The eye of a suspension damper must be held midway between two widely spaced arm plates on a tracked robot. This pin joins them.

Distances from the middle of the eye:

- Plates: inner faces at ±58 mm, 6 mm thick, reamed 12 mm holes, an M8 screw outside each
- Damper eye: 16 mm bore, 13 mm wide, 24 mm outside; it turns about 23° and needs 0.3 mm of side play
- A loose sleeve, 14 mm bore, 20 mm outside and 51.2 mm long, fills the space on one side and is clamped by the plate
- The eye goes on from that side
- Damper force: 1.5 kN from the spring, plus damping
- Mud and water
- 300 a year

Since the eye slides on from one end, the pin steps down that way: a 20 mm body on the far side, a 15.95 mm journal for the eye, then 13.95 mm for the sleeve. The journal is 13.6 mm long, which gives the 13 mm eye its 0.3 mm each side.

The highest bending stress is at the step to 13.95 mm. Half the spring's force, 760 N, acts 54 mm away at the plate's middle; over a section modulus of 266 mm³ that is 155 MPa. Heat-treated 42CrMo4 leaves room for damping forces and for the sharp step.

Pilots of 11.95 mm carry the load into the reamed holes, so the M8 screws only clamp. On the sleeve's side the shoulder ends 0.2 mm short of the plate, so that the plate grips the sleeve first. The pin is turned in one piece from bright bar, tapped 18 mm deep and zinc-plated.

The model, in CadQuery:

```python
"""Swing pin."""

import cadquery as cq

PLATE_T = 6
SWING_U = 58
END_PLAY = 0.3
SLIP = 0.05
PILOT_D = 12
EYE_W = 13
EYE_BORE = 16
SLEEVE_D = 20
SLEEVE_BORE = 14
JOURNAL_U = EYE_W / 2 + END_PLAY
CLAMP_GAP, PLATE_GAP = 0.2, 0.5  # a shaft ends this far short of what its end screw clamps; more where a plate is among it
PITCH = {3: 0.5, 4: 0.7, 5: 0.8, 6: 1, 8: 1.25, 10: 1.5}
CORE = {3: 2.5, 4: 3.3, 5: 4.2, 6: 5, 8: 6.8, 10: 8.5}
LEAD_IN = 0.5
PIN_THREAD = (8, 18)


def pilot_depth(d, depth):
    return depth + 3 * PITCH[d]


def tapped_hole(d, depth):
    """A blind thread along -z, with the tap drill's hole and point below it."""
    core = CORE[d]
    bottom = -pilot_depth(d, depth)
    return (
        cq.Workplane("XZ")
        .polyline([(0, 0), (d / 2, 0), (d / 2, -depth), (core / 2, -depth), (core / 2, bottom), (0, bottom - 0.3 * core)])
        .close()
        .revolve(360, (0, 0, 0), (0, 1, 0))
    )


def tapped_pin(thread, *lengths):
    """A stepped pin with a thread in each end, from lengths (diameter, from z, to z)."""
    pin = cq.Workplane("XY")
    for k, (d, start, end) in enumerate(lengths):
        step = cq.Workplane("XY", origin=(0, 0, start)).circle(d / 2).extrude(end - start)
        for face, beside in (("<Z", k - 1), (">Z", k + 1)):
            other = lengths[beside][0] if 0 <= beside < len(lengths) else 0
            if d > other:
                step = step.faces(face).edges().chamfer(0.3 if other else LEAD_IN)
        pin = step if k == 0 else pin.union(step)
    hole = tapped_hole(*thread)
    return (
        pin
        .cut(hole.translate((0, 0, lengths[-1][2])))
        .cut(hole.rotate((0, 0, 0), (1, 0, 0), 180).translate((0, 0, lengths[0][1])))
    )


def piloted_pin(thread, pilot, *lengths, reach=PLATE_T):
    """The same between two plates; a pilot enters each, and carries the load across."""
    low, high, end = lengths[0][1], lengths[-1][2], lengths[-1][2] + reach - PLATE_GAP
    return tapped_pin(thread, (pilot - SLIP, -end, low), *lengths, (pilot - SLIP, high, end))


half = SWING_U
reach = PLATE_T

result = piloted_pin(
    PIN_THREAD,
    PILOT_D,
    (SLEEVE_D, -half, -JOURNAL_U),
    (EYE_BORE - SLIP, -JOURNAL_U, JOURNAL_U),
    (SLEEVE_BORE - SLIP, JOURNAL_U, half - CLAMP_GAP),
    reach=reach,
)
```
